On its right side our mower cuts close to the edge, so feet and fingers come near the blades there. Design the guard for that side and for the right rear quarter; bodywork covers the rest. Grass must still get in from the front, and a 12 mm test finger must not get through.

Datum: the spindle axis at blade height; x to the rear, y to the right, z up, in mm. The blades sweep a radius of 90. The guard is fixed from below to a brim whose underside is at z = 17, by 3.5 mm screws into bosses at a radius of 102.5, at 0, 62 and 140 degrees from x toward y. It moves up and down with the blades. At the lowest setting the lawn is at z = -30. A fixed skirt has its inner face at y = 100.

Stones, wet grass and hosing. 50,000 a year.

Only 10 mm lie between the blade tips and the skirt, so the guard has to be a thin, stiff wall. I mould it in PP-GF30, which stands wet grass and knocks.

The wall is 3.5 mm thick and leans inward by 4 degrees toward its floor. At blade height it stands 2.8 mm outside the tips, and its outside radius of 97.5 mm clears the skirt. The lean isn't for looks: slots pass through the wall, and there the mould's halves must shut on each other without scraping.

Under the blades, the 5 mm floor is cut by three lines of slots, 7 mm wide, which leave 5 mm bars between them. They run the way the mower drives and climb the front wall, so standing grass slides in while a 12 mm finger stays out. A cross bar in the middle ties the long bars together. The floor's underside is 12 mm below the blades, 18 mm clear of the lawn at the lowest cut. Three ears take the screws.

The model, in CadQuery:

```python
"""Blade guard. A wall round the blade tips on the mower's narrow side, and bars under them that run the way it drives.

Here z counts from the lawn at a 40 mm cut, so the blades lie at z = 40, not at 0 as in the brief; x and y count from the spindle axis.
"""

import math
import cadquery as cq

WALL = 3
DRAFT = 1
SHUT_OFF = 4  # the draft of windows and notches, where one half of a mould shuts on the other
CLEAR = {2.9: 3.3, 3.5: 4, 4.2: 4.8, 3: 3.4, 4: 4.5}
CUT_Z = 40
CUT_R = 90
GUARD_R, GUARD_T, GUARD_Z, GUARD_FLOOR, BRIM_Z = CUT_R + 4, 3.5, CUT_Z - 12, 5, 57
GUARD_PLAN = [(-120, 52, 2), (62, 52, 8), (84, 20, 20), (84, -12, 2), (120, -12, 2), (120, 120, 2), (-120, 120, 2)]
GUARD_SLOTS, GUARD_SLOT_W, GUARD_EARS, GUARD_EAR_R = (60.5, 72.5, 84.5), 7, (0, 62, 140), 102.5


def lean(height, draft):
    return abs(height) * math.tan(math.radians(draft))


def rect(x, y, length, width, radius):
    return cq.Sketch().push([(x, y)]).rect(length, width).reset().vertices().fillet(radius)


def polar(radius, angle):
    return radius * math.cos(math.radians(angle)), radius * math.sin(math.radians(angle))


def outline(corners):
    """A polygon with its own radius at each corner (x, y, radius)."""
    points = [(x, y) for x, y, _ in corners]
    sketch = cq.Sketch().polygon(points + points[:1])
    for x, y, radius in corners:
        sketch = sketch.reset().vertices(cq.selectors.NearestToPointSelector((x, y, 0))).fillet(radius)
    return sketch.reset()


def prism(sketch, z0, z1):
    """The outline at z0, drawn to z1 with draft."""
    return cq.Workplane("XY", origin=(0, 0, z0)).placeSketch(sketch).extrude(z1 - z0, taper=DRAFT)


GUARD_HOLES = [polar(GUARD_EAR_R, angle) for angle in GUARD_EARS]


def guard_bowl(inside):
    """The guard's outer or inner face, all round; it leans, as the slots in its wall are shut off on it."""
    r, floor = GUARD_R + GUARD_T * (not inside), GUARD_Z + GUARD_FLOOR * inside
    return (
        cq.Workplane("XZ")
        .polyline([(0, floor), (r - lean(BRIM_Z - floor, SHUT_OFF), floor), (r, BRIM_Z), (0, BRIM_Z)])
        .close()
        .revolve(360, (0, 0, 0), (0, 1, 0))
        .faces("<Z")
        .edges()
        .fillet(1 if inside else 3)
    )


guard = guard_bowl(False).intersect(prism(outline(GUARD_PLAN), BRIM_Z, GUARD_Z))
ear = prism(rect(GUARD_EAR_R - 1.5, 0, 13, 10, 3), BRIM_Z, BRIM_Z - WALL)
for angle in GUARD_EARS:
    guard = guard.union(ear.rotate((0, 0, 0), (0, 0, 1), angle))
guard = guard.cut(guard_bowl(True))

for y in GUARD_SLOTS:
    end = math.sqrt((GUARD_R - 3) ** 2 - (y + GUARD_SLOT_W / 2) ** 2)
    guard = guard.cut(prism(rect(-GUARD_R / 2 - 2.5, y, GUARD_R, GUARD_SLOT_W, 1), GUARD_Z - 1, BRIM_Z - 6))
    guard = guard.cut(prism(rect(end / 2 + 1.25, y, end - 2.5, GUARD_SLOT_W, 1), GUARD_Z - 1, GUARD_Z + GUARD_FLOOR + 1))

guard = (
    guard.copyWorkplane(cq.Workplane("XY", origin=(0, 0, BRIM_Z)))
    .pushPoints(GUARD_HOLES)
    .hole(CLEAR[3.5])
)

result = guard
```
